Behind a router's beam a drag chain follows the carriage. Something must carry its lower run and hold its fixed end.

- Datum: the beam's back face, its underside and its middle.
- The chain is 36 mm wide and runs along the beam, centred 68 mm behind it. Its end bracket is 58 mm wide, sits 20 mm right of the middle and has two M4 holes 24 mm either side of the chain's centre. The chain leaves it to the right. The leads come to it from the left upright, and need carrying too.
- The back face can take M4 threads 29 mm above the underside. Screw heads on that face begin 43 mm up.
- The uprights are 752 mm apart and reach 12 mm behind the beam.
- Work passes below: nothing may hang more than 10 mm under the beam.
- Load: about 2 kg of chain and leads, moving at 5 m/min.
- It rides on the gantry, so it should be light.
- 300 a year.

Two kilograms spread along a beam need only a light channel. It is laser-cut from 2 mm 5052 sheet, which takes the 3 mm bends without cracking, then folded and powder coated.

The floor is 108 mm wide, so the end bracket, which reaches 97 mm behind the beam, lies flat inside the rear lip. That lip is 16 mm high and keeps the chain from wandering off. The front leg is 38 mm high: tall enough for screws at 29 mm, and still below the screw heads that start at 43 mm. Four M4 screws 200 mm apart hold it to the beam.

A length of 740 mm leaves 6 mm to each upright. The floor's underside is level with the beam's, so only the two button heads of the chain's bolts stand lower, by about 2 mm.

The model, in CadQuery:

```python
"""X tray. Its origin is the middle of the floor's underside, 54 mm behind the beam's back face; x runs to the right, y away from the beam."""

import cadquery as cq

BEAM_Y = 825
BEAM_D = 75
SHEET_R = 3
X_CHAIN_W = 36
X_CHAIN_Y = 968
TRAY_T = 2
X_TRAY_W = 108
X_TRAY_L = 740
X_TRAY_LEGS = (38, 16)
CLEARANCE = {3: 3.4, 4: 4.5, 5: 5.5, 6: 6.6, 8: 9}
SIDES = (-1, 1)


def spaced(count, pitch):
    return [(k - (count - 1) / 2) * pitch for k in range(count)]


X_TRAY_Y = BEAM_Y + BEAM_D + X_TRAY_W / 2
X_CHAIN_END = (20, X_CHAIN_Y - X_TRAY_Y)


def tray_bolts(chain_width, end):
    """A chain's fixed end is bolted from below, through its tray."""
    return [(end[0], end[1] + s * (chain_width / 2 + 6)) for s in SIDES]


X_TRAY_HOLES = [(x, 29) for x in spaced(4, 200)]
X_TRAY_BOLTS = tray_bolts(X_CHAIN_W, X_CHAIN_END)


def folded(plane, width, legs, t):
    """The section of a sheet with its base on y = 0 and a leg bent up at either side."""
    w = width / 2
    left, right = legs
    return (
        cq.Workplane(plane)
        .polyline([(-w, 0), (w, 0), (w, right), (w - t, right), (w - t, t), (t - w, t), (t - w, left), (-w, left)])
        .close()
    )


tray = (
    folded("YZ", X_TRAY_W, X_TRAY_LEGS, TRAY_T)
    .extrude(X_TRAY_L)
    .translate((-X_TRAY_L / 2, 0, 0))
    .edges("|X and >>Z[1]").fillet(SHEET_R)
    .faces("<Z").edges("|X").fillet(SHEET_R + TRAY_T)
)

front_holes = (
    cq.Workplane("XZ", origin=(0, TRAY_T - X_TRAY_W / 2, 0))
    .pushPoints(X_TRAY_HOLES)
    .circle(CLEARANCE[4] / 2)
    .extrude(TRAY_T)
)
floor_holes = (
    cq.Workplane("XY")
    .pushPoints(X_TRAY_BOLTS)
    .circle(CLEARANCE[4] / 2)
    .extrude(TRAY_T)
)

result = tray.cut(front_holes).cut(floor_holes)
```
